- Holds a loudspeaker in the right side of a robot's back shell and guards it where visitors can touch it.
- Datum: the plane that touches the shell at the middle of its opening.
- Shell: 4 mm thick, with a 58 mm round hole. Its outside curves with a radius of about 160 mm in plan and is nearly straight upright; the exact surface comes with the shell's data.
- Four M3 screws on a 52 mm square pass through the shell to nuts behind it.
- Speaker: 50 mm across, rim 4 mm thick, 110 g, glued in from behind, its rim's front 2 mm below the datum plane.
- Fingers must not reach the cone. Dripping water and damp air.
- One a year. It should stand out little from the dark grey shell.

The flange must follow a curved shell: over its half width of 36 mm the surface falls away by about 4 mm. Printing in nylon powder copies that surface directly. A turned or cut flange would gape at two sides.

The flange is 72 mm square with 14 mm corners and 2.5 mm thick, and hides the edge of the hole. A 57 mm cup drops through the opening with 0.5 mm to spare all round, so it centres the pod. Inside, a 50.4 mm bore takes the speaker, whose rim rests on a shoulder round a 45 mm opening.

The grille rises to 5 mm above the datum, which leaves air in front of the cone, and is 2 mm thick. Its 36 holes of 3 mm and one slot 5 mm wide let the sound out and keep fingers away. Cup, grille and flange are one piece, painted black, so no joint can rattle.

Dripping water that gets in must run out again. A round hole at the bottom of the grille would end 20 mm below the middle and the opening behind it ends at 22.5 mm, so water would stand up to 2.5 mm deep against the cone's edge. The lowest hole is therefore a slot that runs down to 24 mm, 1.5 mm below the opening's floor. It is 5 mm wide, because surface tension can hold water back in a 3 mm one. Water on the shell can also creep under the flange and in past the cup: the pod is fitted on a bead of neutral silicone under the flange's top and sides, outside the screws, with a dab under each screw head and the bottom left open to drain. To take the pod off, the bead is cut, and a new one is laid when it goes back.

The model, in build123d:

```python
"""Right speaker pod."""

import math
from functools import cache
from itertools import pairwise
from build123d import *

CLEAR = {3: 3.4, 4: 4.5, 5: 5.5, 6: 6.6, 8: 9, 10: 11}  # clearance holes by thread
SHEET = 3
PILLAR_Y = -33
PILLAR_W = 40
PILLAR_FRONT = PILLAR_Y - PILLAR_W / 2
DRAFT = 2.6
SHOULDER_FALL = 1.5
TOP_Z = 1284
SEAM_T = 8
PAST_RIM = 10
SEAM_Y = PILLAR_FRONT - SHEET
FRONT_RIM, BACK_RIM = SEAM_Y - SEAM_T, SEAM_Y + SEAM_T
SCREEN_Y, SCREEN_Z, SCREEN_TILT = -150, 1156, 33


def on_screen(z):
    """The front shell's depth where it is the flat face of the screen pod."""
    return FRONT_RIM + PAST_RIM - SCREEN_Y - (z - SCREEN_Z) * math.tan(math.radians(SCREEN_TILT))


BODY_ROWS = [(320, 218, 10, 169, 30, 278), (380, 213, 16, 165, 36, 262), (470, 204, 48, 159, 44, 228), (580, 193, 78, 152, 46, 186),
             (720, 184, 74, 145, 48, 158), (830, 181, 70, 132, 48, 148), (915, 181, 85, 114, 48, 146), (970, 183, 108, 108, 52, 147),
             (1002, 184, 132, 122, 54, 149), (1024, 186, 148, 150, 55, 152), (1042, 187, 153, on_screen(1042), 56, 154),
             (1062, 187, 153, on_screen(1062), 58, 157), (1100, 188, 154, on_screen(1100), 60, 162), (1160, 190, 154, on_screen(1160), 64, 169),
             (1212, 191, 153, on_screen(1212), 68, 172), (1246, 184, 152, on_screen(1246), 70, 169), (1268, 166, 140, on_screen(1268), 68, 158),
             (1282, 138, 118, 14, 62, 136), (TOP_Z, 114, 98, 5, 52, 114)]
BACK = (tuple(row[:2] + row[4:] for row in BODY_ROWS), BACK_RIM - PAST_RIM, 1, SHOULDER_FALL)
TRIM_T = 2.5
SPEAKER_Y = 15
SPEAKER_Z = 912
SPEAKER_D = 50
POD_W = 72
POD_HOLE = 58
POD_PITCH = 52
X = Vector(1, 0, 0)
Z = Vector(0, 0, 1)
SIDES, CUT, KEEP = (1, -1), Mode.SUBTRACT, Mode.INTERSECT


def polar(r, angle):
    return r * math.cos(math.radians(angle)), r * math.sin(math.radians(angle))


def bolt_circle(pcd, count=4, start=45):
    return [polar(pcd / 2, start + 360 * k / count) for k in range(count)]


def square(pitch, x=0, y=0):
    return [(x + i * pitch / 2, y + j * pitch / 2) for i in SIDES for j in SIDES]


def facing(point, way):
    """A place whose z axis points that way."""
    return Plane(point, z_dir=way).location


def rod(d, z0, z1, places=((0, 0),), mode=Mode.ADD, on=Location()):
    with Locations(*(on * Pos(x, y, (z0 + z1) / 2) for x, y in places)):
        Cylinder(d / 2, abs(z1 - z0), mode=mode)


def bore(d, z0, z1, places=((0, 0),), on=Location()):
    rod(d, z0, z1, places, CUT, on)


def outline(points, plane=Plane.XY):
    with BuildSketch(plane) as sketch:
        with BuildLine():
            Polyline(*points, close=True)
        make_face()
    return sketch.sketch


def turned(profile):
    """The half section (radius, z) of a round piece."""
    return outline(profile, Plane.XZ)


def rounded(size, radius, plane=Plane.XY, at=(0, 0)):
    with BuildSketch(plane) as sketch:
        with Locations(at):
            RectangleRounded(*size[:2], radius)
    return sketch.sketch


@cache
def eased(rows):
    """Rows on the smooth curve that the given ones steer: each corner is cut twice."""
    for _ in range(2):
        cuts = [tuple(u + (v - u) * t for u, v in zip(a, b)) for a, b in pairwise(rows) for t in (0.25, 0.75)]
        rows = [rows[0], *cuts[1:-1], rows[-1]]
    return rows


def row_at(half, z):
    a, b = next((a, b) for a, b in pairwise(eased(half[0])) if a[0] <= z <= b[0])
    return [u + (v - u) * (z - a[0]) / (b[0] - a[0]) for u, v in zip(a, b)]


def skin_point(half, row, angle):
    """A rib is a quarter ellipse with draft, from the seam (0 degrees) round to the flat (90)."""
    (rows, y0, way, fall), (z, width, flat, depth), (c, s) = half, row, polar(1, angle)
    lean, sink = depth * math.tan(math.radians(DRAFT)), depth * math.tan(math.radians(fall)) * (z - rows[0][0]) / (rows[-1][0] - rows[0][0])
    return Vector(flat + (width - flat - lean) * c + lean * (1 - s), y0 + way * depth * s, z - sink * s)


def skin_plane(half, z, y=None, side=1):
    """The plane that touches the skin at a height: on its side at y, or in the middle of its flat."""
    row = row_at(half, z)
    angle = 90 if y is None else math.degrees(math.asin(abs(y - half[1]) / row[3]))
    point = skin_point(half, row, angle)
    along = -X if y is None else skin_point(half, row, angle + 1) - skin_point(half, row, angle - 1)
    out = along.cross(skin_point(half, row_at(half, z + 8), angle) - skin_point(half, row_at(half, z - 8), angle)).normalized() * half[2]
    out = Vector(side * out.X * (y is not None), out.Y, out.Z)
    return Plane((side * point.X * (y is not None), point.Y, point.Z), Z.cross(out), out)


@cache
def half_body(half, inset=0):
    """The solid under one half of the skin, or under a skin that lies inset further in."""
    net = [[skin_point(half, row, 7.5 * k) for k in range(13)] for row in eased(half[0])]
    wires = []
    for i, rib in enumerate(net):
        below, above = net[max(i - 1, 0)], net[min(i + 1, len(net) - 1)]
        outs = [(rib[k + 1] - rib[max(k - 1, 0)] if k < 12 else -X).cross(above[k] - below[k]).normalized() * half[2] for k in range(13)]
        if i in (0, len(net) - 1):  # the end ribs stay flat
            outs = [Z * math.copysign(1, outs[6].Z) if abs(outs[6].Z) > 0.7 else Vector(out.X, out.Y, 0) for out in outs]
        left = [point - out * inset for point, out in zip(rib, outs)]
        right = [Vector(-point.X, point.Y, point.Z) for point in left[::-1]]
        curves = [Edge.make_spline(points, parameters=list(range(13))) for points in (left, right)]
        wires.append(Wire([curves[0], Edge.make_line(left[-1], right[0]), curves[1], Edge.make_line(right[-1], left[0])]))
    return Solid.make_loft(wires)


POD_PLANES = [skin_plane(BACK, SPEAKER_Z, SPEAKER_Y, side) for side in SIDES]


def on_back(plane, x, v):
    """The place on the back's skin under a point of a plane that touches it."""
    point = plane.from_local_coords((x, v, 0))
    return facing(*min(half_body(BACK).find_intersection_points(Axis(point, plane.z_dir)), key=lambda hit: (hit[0] - point).length))


POD_SCREWS = [on_back(plane, x, v) for plane in POD_PLANES for x, v in square(POD_PITCH)]


def make_left_speaker_pod():
    """A raised grille in a flange that follows the shell, on a cup; about the plane that touches the shell."""
    crown, local = 5, POD_PLANES[0].location.inverse()
    with BuildPart() as part:
        extrude(rounded((POD_W, POD_W), 14), 10, both=True)
        add(local * half_body(BACK, -TRIM_T), mode=KEEP)
        revolve(turned([(0, crown), (SPEAKER_D / 2, crown), (POD_HOLE / 2, crown - 2), (POD_HOLE / 2 + 2, -3), (0, -3)]))
        add(local * half_body(BACK), mode=CUT)  # this face is bedded on silicone at its top and sides
        rod(POD_HOLE - 1, -12, 1)
        bore(SPEAKER_D + 0.4, -12, -2)
        bore(SPEAKER_D - 5, -2, crown - 2)
        bore(3, 0, crown, [(0, 0), *bolt_circle(13, 6), *bolt_circle(25, 12), *bolt_circle(37, 18, 270)[1:]])
        extrude(rounded((5, 7), 1, at=(0, -20.5)), crown, mode=CUT)  # the lowest hole (y points up) is a drain, to 1.5 below the opening's floor
        for place in POD_SCREWS[:4]:
            bore(CLEAR[3], -2, crown, on=local * place)
    return part.part


result = mirror(make_left_speaker_pod(), Plane.YZ)
```
